In each port of an air fitting, something must back the rubber seal, carry the gripping washer and steer the tube in. That's this part.

Zero is a flat step in the brass body, facing the mouth. Below it is the seal's 16.0 mm bore, with a lead-in that opens to 16.3 mm at the step; the seal's back is at -1.9. Above it the bore is 18.5 mm. The washer's flat rim, about 16.2 to 18.4 mm across, rests at +2.6. Its teeth hang inward from there, and on release their tips swing out to about 13 mm across, down at the level of the step.

The tube is 12.0 ± 0.1 mm, comes from the washer's side and may be held askew. The seal pushes toward the washer with 176 N, or 528 N at proof. Air, -20 to +80 °C. We need 300,000 a year.

The part is a stepped ring in acetal, injection moulded with a straight pull, since nothing in its shape needs an undercut.

Its spigot is 15.9 mm across and closes the seal's bore with 0.05 to 0.07 mm per side, which leaves the rubber little gap to creep into. The shoulder rests on the body's step, and the 18.4 mm rim centres in the upper bore. Edges of 0.2 mm lead the spigot in and clear the lead-in at the step.

Inside, a 30° cone runs from 16.8 mm at the top to a 12.3 mm bore with a 0.6 mm land. It gathers a skewed tube, and it is 13.8 mm wide at the step, so the swung teeth stay clear.

The ledge left at the top meets the washer's rim over about 35 mm²: 5 MPa in service and 15 MPa at proof. A flat 0.25 mm deep on the rim keeps the gate's stub off the brass.

The part in CadQuery (millimetres):

```python
"""Support ring. Axis Z, from the face that backs the seal; the cone gathers the tube, and gives the teeth room to swing."""

from math import radians, tan
import cadquery as cq


def slope(angle):
    return tan(radians(angle))


TUBE_D = 12.0  # push-in port to ISO 14743
MOULDED_BORE = TUBE_D + 0.3
SEAT_D, SEAT_AT = 18.5, 17.5  # centres washer and sleeve; the support ring lies on its floor
GLAND_D = 16.0
RING_AT, RING_H, RING_LAND = 15.6, 4.5, 0.6
RING_D, LEDGE_BORE = SEAT_D - 0.1, 16.8  # the washer lies on the ledge between them
SPIGOT_D, RING_EDGE_R = GLAND_D - 0.1, 0.2  # its rounded edges lead it in, and clear the corner of the seat
GATE_X = RING_D / 2 - 0.25  # a flat that keeps the gate's stub off the bore
DRAFT = 0.5


bore, spigot, outer, shoulder, draft = MOULDED_BORE / 2, SPIGOT_D / 2, RING_D / 2, SEAT_AT - RING_AT, slope(DRAFT)

ring = (
    cq.Workplane("XZ")
    .polyline([
        (bore + RING_LAND * draft, 0), (spigot - shoulder * draft, 0), (spigot, shoulder), (outer, shoulder),
        (outer - (RING_H - shoulder) * draft, RING_H), (LEDGE_BORE / 2, RING_H), (bore, RING_LAND),
    ])
    .close()
    .revolve(360, (0, 0), (0, 1))
)

# the spigot's end, its root and the rim of the shoulder
ring = (
    ring.edges("%CIRCLE")
    .filter(lambda e: e.radius() > spigot - 0.1 and e.Center().z < shoulder + 0.1)
    .fillet(RING_EDGE_R)
)

gate = (
    cq.Workplane(cq.Plane(origin=(GATE_X, 0, shoulder), xDir=(0, 1, 0), normal=(1, 0, draft)))
    .rect(2 * RING_D, 2 * RING_D)
    .extrude(RING_D)
)

result = ring.cut(gate)
```
